Needed: the rear cover of a servomotor that stands upright on a robot's turning frame, in dust and oil mist. 1,500 a year.

Heights count from the joint plane, away from the motor; x and y from the motor's axis.

- The cover stands on a metal land, 205 mm in outside diameter, at height 0. Outside it lies a foam gasket, 1.5 mm thick, on a face 1 mm lower. The motor housing is 234 mm across.
- Four M6 threads begin 6 mm below the joint, on a 217 mm circle at 45 degrees to x. Screws are 55 mm long.
- Brake and resolver fill 148 mm in diameter up to height 34. Leads need at least 10 mm above them.
- Two sockets screw into the top: M25 x 1.5 at (72, -40) and M16 x 1.5 at (72, 40). Their threads are 7 mm long.
- It carries no load but the pull of plugged cables.

This is a deep lid that has to clear the brake, hold two sockets and press a gasket evenly. Sand-cast A356 gives the pot shape with little machining: one milled joint face and the holes.

The inside is about 198 mm wide, so the rim still stands on the 205 mm land and stops the gasket at 1 mm. The outside follows the housing's 234 mm. That leaves a wall of 18 mm, which the screw circle of 217 mm needs, as the screws run down inside it. Their heads are sunk 20 mm, so 33 mm lies under them and the 55 mm screws get 16 mm into the thread.

The height is the 34 mm of the brake, 12 mm for the leads and a 7 mm roof, 53 mm in all. The roof is as thick as the sockets' threads are long. Walls have 1.5 degrees of draft outside and 1 degree inside.

The model, in CadQuery:

```python
"""Base motor cap. Here z counts from the motor's mounting face, so the joint plane lies at z = 95 and the cap's top at z = 148."""

import cadquery as cq

STOCK = 3  # left on cast faces that are machined
DRAFT = 1.5
LEAST_DRAFT = 1
EDGE = 6
CLEAR = 6.6
SINK = 11

STATOR = 200
CAP_CIRCLE = 217
BACK = 95
CAP_TOP = 148
CAP_ROOF = 7
CAP_GRIP = 33  # under the screw heads
SOCKETS = (25, 16)  # thread
SOCKET_SPOTS = ((72, -40), (72, 40))  # power, resolver

MOTOR1_RADIUS = 117

body = (
    cq.Workplane("XY", origin=(0, 0, BACK - STOCK))
    .circle(MOTOR1_RADIUS)
    .extrude(CAP_TOP - BACK + STOCK, taper=DRAFT)
    .faces(">Z").edges().fillet(EDGE)
)

room = (
    cq.Workplane("XY", origin=(0, 0, BACK - 2 * STOCK))
    .circle(STATOR / 2 - 1)
    .extrude(CAP_TOP - CAP_ROOF - BACK + 2 * STOCK, taper=LEAST_DRAFT)
    .faces(">Z").edges().fillet(4)
)

joint_face = (
    cq.Workplane("XY", origin=(0, 0, BACK))
    .circle(MOTOR1_RADIUS + 8)
    .extrude(-(STOCK + 1))
)

cap = body.cut(room).cut(joint_face)

# screw heads and screw holes
cap = (
    cap.copyWorkplane(cq.Workplane("XY", origin=(0, 0, CAP_TOP)))
    .polarArray(CAP_CIRCLE / 2, 45, 360, 4)
    .cboreHole(CLEAR, SINK, CAP_TOP - BACK - CAP_GRIP)
)

# sockets
for thread, spot in zip(SOCKETS, SOCKET_SPOTS):
    cap = (
        cap.copyWorkplane(cq.Workplane("XY", origin=(0, 0, CAP_TOP)))
        .pushPoints([spot])
        .hole(thread, CAP_ROOF + 3)
    )

result = cap
```
